This is the outboard half of a clamp that ties a catamaran hull's 32 mm round handle to its frame. All sizes run from the handle's axis. The inboard half meets it on the vertical plane through that axis, and has three M3 nuts at 10 mm pitch, 25 mm above. A 30 mm wide, 3 mm thick ribbed rubber liner lies round the handle and wants 0.7 mm of squeeze.

An M6 bolt with a 12 mm washer passes 25 mm below the axis in a 9.5 mm sleeve, which ends 11.7 mm outboard of the joint plane. The hull's floor lies 38 mm below the axis, falling to 40.6 mm at 30 mm outboard. The clamp must stop a roll of 8.8 N·m about the handle, outdoors and wet. Yearly need: 100.

At 100 a year, PETG printing avoids a mould. The cap is printed on its side, so the beads run round the handle and carry the ring's tension.

The bore radius is 18.3 mm, which gives the liner its squeeze, with a 3.7 mm wall round it. The lower tab is 12 mm thick. It stands 0.3 mm proud of the sleeve, so the washer nips the plastic before the sleeve takes the load.

Above the handle, the lug touches its partner only along a 2 mm heel at the top and is relieved by 1 mm below. The three screws sit between heel and ring, so they can draw the ring in as the rubber sets.

A toe reaches 23 mm outboard, 1.2 mm off the hull's floor. A roll of 8.8 N·m loads it with 380 N. At its 5.7 mm thick root, 11 mm back and 32 mm wide, that is about 24 MPa.

The model, in CadQuery:

```python
"""Clamp cap."""

import cadquery as cq

HULL_Y, HULL_Z = 265, 162
HANDLE_R, HANDLE_Z = 16, 106
SCOOP_FLOOR = 68
SCOOP_FLARE, SCOOP_HALF = 14, 70  # the floor falls away by this much, this far from the middle
LEAD_IN = 0.5
PROFILE = 20
HALF = PROFILE / 2
BAR_LEN = 500
DECK_Z = 243
M3_CLEAR = 3.4
M6_WASHER = (12, 6.4, 1.6)
TAPPING_WELL = 6.2
CLAMP_W, CLAMP_R, CLAMP_TAB, CLAMP_SEAT = 32, 22, 12, 8
LINER_T = 3
LINER_SQUEEZE = 0.7
LUG_GAP, LUG_HEEL = 2, 2  # the lugs bear on each other by a heel along their top, and stand apart below it
CLAMP_BORE_R = HANDLE_R + LINER_T - LINER_SQUEEZE
STOP_GAP, SLEEVE_HOLE = 1.2, 9.8  # from a stop to the scoop's floor, and for the bolt's sleeve
TOE_TIP = 3
LUG_TOP = 31
LUG_OUTER = 7.5
LUG_GRIP = 6
LUG_SCREW_Z = 25
LUG_PITCH = 10
CLAMP_BOLT_Z = DECK_Z - HULL_Z - HANDLE_Z
BAR_END = HULL_Y - BAR_LEN / 2
CLAMP_TOE = BAR_END + CLAMP_SEAT


def crown(y):
    """How far the scoop's floor lies from the handle's axis, y from the hull's middle."""
    return HANDLE_Z - SCOOP_FLOOR + SCOOP_FLARE * (y / SCOOP_HALF) ** 2


def clamp_half(lug, tab):
    """Half a handle clamp on the +y side. The bolt draws the tabs together; the lugs rock on their heels, so that their screws draw the ring round the liner and don't bend it.
    The toe reaches along the scoop's floor, and stops a hull that is forced round its handle."""
    bar_top, washer_foot = CLAMP_BOLT_Z + HALF, CLAMP_BOLT_Z - M6_WASHER[0] / 2 - LEAD_IN
    foot = [(y, STOP_GAP - crown(y)) for y in (0, CLAMP_TOE / 2, CLAMP_TOE)]
    toe = (
        cq.Workplane("YZ")
        .moveTo(*foot[0])
        .threePointArc(foot[1], foot[2])
        .lineTo(CLAMP_TOE, foot[-1][1] + TOE_TIP)
        .lineTo(tab, washer_foot)
        .lineTo(tab, bar_top)
        .lineTo(0, 0)
        .close()
        .extrude(CLAMP_W / 2, both=True)
    )
    ring = cq.Workplane("YZ").circle(CLAMP_R).extrude(CLAMP_W / 2, both=True)
    lugs = (
        cq.Workplane("YZ")
        .rect(2 * lug, LUG_TOP, centered=(True, False))
        .extrude(CLAMP_W / 2, both=True)
        .faces(">Z")
        .edges("|X")
        .fillet(1.5)
    )
    bore = cq.Workplane("YZ").circle(CLAMP_BORE_R).extrude(CLAMP_W, both=True)
    gap = (
        cq.Workplane("YZ")
        .rect(LUG_GAP, LUG_TOP - LUG_HEEL, centered=(True, False))
        .extrude(CLAMP_W, both=True)
    )
    other_half = (
        cq.Workplane("YZ")
        .center(-LUG_TOP / 2, 0)
        .rect(LUG_TOP, 2 * crown(CLAMP_TOE))
        .extrude(CLAMP_W, both=True)
    )
    sleeve = cq.Workplane("XZ", origin=(0, 0, CLAMP_BOLT_Z)).circle(SLEEVE_HOLE / 2).extrude(-tab)
    return ring.union(toe).union(lugs).cut(bore).cut(gap).cut(other_half).cut(sleeve)


half = clamp_half(LUG_OUTER, CLAMP_TAB)
screws = (
    cq.Workplane("XZ", origin=(0, 0, LUG_SCREW_Z))
    .rarray(LUG_PITCH, 1, 3, 1)
    .circle(M3_CLEAR / 2)
    .extrude(-LUG_OUTER)
)
recess = (  # one recess for the three heads
    cq.Workplane("XZ", origin=(0, LUG_GRIP, LUG_SCREW_Z))
    .rect(2 * LUG_PITCH + TAPPING_WELL, TAPPING_WELL)
    .extrude(-CLAMP_R)
    .edges("|Y")
    .fillet(2)
)
cap = half.cut(screws).cut(recess)

result = cap
```
